Design the main member of a linear axis with 600 mm of travel, 300 a year. Datum: middle of its underside; x along, y across, z up.

- Two 15 mm wide rails, 858 long, stand at y ±40 with their feet at z 80. M4 screws every 60 mm hold them to threaded bars 14 × 5. A worst guide block presses with 0.85 kN or lifts with 0.6.
- End plates lie at x ±430. Each has four 10 mm studs at y ±40, z 20 and 60, reaching up to 39.3 deep, and two 5 mm dowels at y ±55, z 75, standing out 6.
- A 14.9 mm barrel crosses each stud 27.5 from the end. It goes in from the side, 28 deep, plus a tang 3 wide and 2.5 long that must line up with x.
- A 32 mm belt returns at z 28.7 to 33.3; a new one must find its own way through.
- The gantry grips with slot 8 nuts on a 40 grid, at the sides and below. The plates close the ends.

Nearly everything here runs the full length, so I extrude it in 6063-T6: 120 × 80, with 3 mm outer walls and 2.5 mm webs. Ten slots follow the 40 grid. The outer two on top hold the rails' threaded bars behind 4.5 mm lips.

Four bores come out of the die at 10.2 and serve as pilots. Drilled to 11 for 42 mm at each end, they clear the studs. From each bore a 4.2 groove runs inward and catches the barrel's tang, so no cut is needed to line it up. The barrel holes are 15 across and 28 deep, which gives the barrel a floor to stand on.

Inside, a trough 36 wide with walls 6 high has its floor at z 26.5. The tight belt clears it by 2.2, and a loose end is steered through.

The dowel holes are 5.2, to take up the scatter of a drill jig. Since the plates shut the slots, a window at mid-length, 30 × 18 and 7 deep, lets nuts into each of the seven that the gantry grips: four at the sides and three below. With windows in the lower side slots alone, no nut could be slid into the other five once the plates are on.

CAD program (CadQuery, mm):

```python
"""Beam."""

from math import radians, tan
import cadquery as cq

SIDES = (-1, 1)
LEAD_IN = 0.5
DRILL_POINT = 140
STROKE = 600
CARRIAGE_L = 230
BUFFER_L = 15
BEAM_L = STROKE + CARRIAGE_L + 2 * BUFFER_L
BEAM_W, BEAM_H, BEAM_R = 120, 80, 2
GRID = 40
SLOT_MOUTH, SLOT_LIP, SLOT_W, SLOT_DEPTH = 8.2, 4.5, 20, 11.5
SLOT_SHOULDER, SLOT_FLOOR = 7, 11
BEAM_WALL, BEAM_WEB, DIE_R = 3, 2.5, 0.8
CORE_D, CORE_BOSS = 10.2, 17  # as extruded, the pilot of the stud holes
CORES = [(side * GRID, BEAM_H / 2 + level * GRID / 2) for side in SIDES for level in SIDES]
TANG_GROOVE_W, TANG_GROOVE_REACH = 4.2, 11  # from the middle of each core toward the chamber
PIN_INSET, PIN_PILOT_D = 5, 4
PIN_PILOTS = [(side * (BEAM_W / 2 - PIN_INSET), z) for z in (BEAM_H - PIN_INSET, PIN_INSET) for side in SIDES]
BEAM_DOWELS = PIN_PILOTS[:2]
TROUGH_Z, TROUGH_W, TROUGH_H = 26.5, 36, 6  # leads the belt's loose end from one end of the beam to the other
NUT_WINDOW_L, NUT_WINDOW_H, NUT_WINDOW_R = 30, 18, 3.5
DOWEL_REAM_L = 6.5
DOWEL_DRILL_L = 7.5
BEAM_DOWEL_HOLE = 5.2
REAM_STOCK = 0.2
BARREL_HOLE, BARREL_INSET = 15, 27.5
BARREL_L = 28
STUD_HOLE = 11
STUD_HOLE_L = 42


def point_length(d):
    return d / 2 / tan(radians(DRILL_POINT / 2))


def both_sides(half):
    """A symmetric closed outline from the corners of its right half, listed upward."""
    return [*half, *((-x, y) for x, y in reversed(half)), half[0]]


def turned(points):
    """A solid of revolution about Z from its half profile."""
    return cq.Workplane("XZ").polyline(points).close().revolve(360, (0, 0, 0), (0, 1, 0))


def blind_hole(d, depth, drill, drill_depth):
    """A tapped or reamed hole below z = 0, with the drilled hole beyond it."""
    return turned([(0, 0), (0, -drill_depth - point_length(drill)), (drill / 2, -drill_depth), (drill / 2, -depth),
                   (d / 2, -depth), (d / 2, 0)])


def full_length(sketch):
    """A cross-section extruded from one end of the beam to the other."""
    return cq.Workplane("YZ", origin=(-BEAM_L / 2, 0, 0)).placeSketch(sketch).extrude(BEAM_L)


def in_section(y, z, turn):
    return cq.Location((y, z, 0), (0, 0, 1), turn)


def beam_extrusion():
    """Ten slots, four grooved core bores, and the trough in which the belt returns."""
    slots = [in_section(y, z, turn) for z, turn in ((0, 0), (BEAM_H, 180)) for y in (-GRID, 0, GRID)]
    slots += [in_section(side * BEAM_W / 2, z, side * 90) for side in SIDES for z in (GRID / 2, BEAM_H - GRID / 2)]
    room = [(SLOT_W / 2, SLOT_SHOULDER), (SLOT_FLOOR / 2, SLOT_DEPTH)]
    cores = [in_section(y, z, y / GRID * 90) for y, z in CORES]
    boss, peak = CORE_BOSS / 2, TANG_GROOVE_REACH + BEAM_WEB
    slot_wall = (
        cq.Workplane()
        .polyline(both_sides([(SLOT_W / 2, 0), *room]))
        .close()
        .offset2D(BEAM_WEB, "intersection")
        .val()
    )
    chambers = (
        cq.Sketch()
        .push([(0, BEAM_H / 2)])
        .rect(BEAM_W - 2 * BEAM_WALL, BEAM_H - 2 * BEAM_WALL)
        .push(slots)
        .face(slot_wall, mode="s")
        .push(cores)
        .polygon(both_sides([(boss, -boss), (boss, boss), (CORE_BOSS - peak, peak)]), mode="s")
        .push(PIN_PILOTS)
        .circle(PIN_INSET, mode="s")
        .push([(0, TROUGH_Z - BEAM_WALL / 2)])
        .rect(2 * GRID, BEAM_WALL, mode="s")
        .push([(side * (TROUGH_W + BEAM_WEB) / 2, TROUGH_Z + TROUGH_H / 2) for side in SIDES])
        .rect(BEAM_WEB, TROUGH_H, mode="s")
        .reset()
        .clean()
        .vertices()
        .fillet(DIE_R)
        .reset()
    )
    outline = (
        cq.Sketch()
        .push([(0, BEAM_H / 2)])
        .rect(BEAM_W, BEAM_H)
        .reset()
        .vertices()
        .fillet(BEAM_R)
        .push(slots)
        .polygon(
            both_sides([(SLOT_MOUTH / 2, 0), (SLOT_MOUTH / 2, SLOT_LIP), (SLOT_W / 2, SLOT_LIP), *room]), mode="s"
        )
        .reset()
        .clean()
        .vertices()
        .filter(lambda v: abs(v.X) < BEAM_W / 2 - BEAM_WALL or BEAM_WALL < v.Y < BEAM_H - BEAM_WALL)
        .fillet(DIE_R)
        .reset()
    )
    bores = (
        cq.Sketch()
        .push([core * cq.Location((0, TANG_GROOVE_REACH / 2, 0)) for core in cores])
        .rect(TANG_GROOVE_W, TANG_GROOVE_REACH)
        .reset()
        .vertices()
        .fillet(DIE_R)
        .push(cores)
        .circle(CORE_D / 2)
        .push(PIN_PILOTS)
        .circle(PIN_PILOT_D / 2)
        .reset()
        .clean()
    )
    return full_length(outline).cut(full_length(chambers)).cut(full_length(bores))


def nut_windows(count):
    """A column of windows for slot nuts, one per slot."""
    return (
        cq.Sketch()
        .rarray(GRID, GRID, 1, count)
        .rect(NUT_WINDOW_L, NUT_WINDOW_H)
        .reset()
        .vertices()
        .fillet(NUT_WINDOW_R)
        .reset()
    )


dowel_hole = blind_hole(BEAM_DOWEL_HOLE, DOWEL_REAM_L, BEAM_DOWEL_HOLE - REAM_STOCK, DOWEL_DRILL_L)
r = STUD_HOLE / 2
stud_hole = turned([(0, 0), (0, -STUD_HOLE_L - point_length(STUD_HOLE)), (r, -STUD_HOLE_L), (r, -LEAD_IN),
                    (r + LEAD_IN, 0)])

beam = beam_extrusion()
for side in SIDES:
    wall = cq.Workplane("XZ", origin=(0, -side * BEAM_W / 2, BEAM_H / 2)).plane
    beam = beam.cut(
        cq.Workplane(wall)
        .rarray(BEAM_L - 2 * BARREL_INSET, GRID, 2, 2)
        .circle(BARREL_HOLE / 2)
        .extrude(-side * BARREL_L)
    )
    # Windows for slot nuts, in both slots of this side
    beam = beam.cut(cq.Workplane(wall).placeSketch(nut_windows(2)).extrude(-side * SLOT_SHOULDER))
# The same windows in the three slots below
beam = beam.cut(cq.Workplane("XY").placeSketch(nut_windows(3)).extrude(SLOT_SHOULDER))
for hole, places in ((stud_hole, CORES), (dowel_hole, BEAM_DOWELS)):
    for end in SIDES:
        for y, z in places:
            beam = beam.cut(hole.val().moved(cq.Location((end * BEAM_L / 2, y, z), (0, 1, 0), end * 90)))

result = beam
```
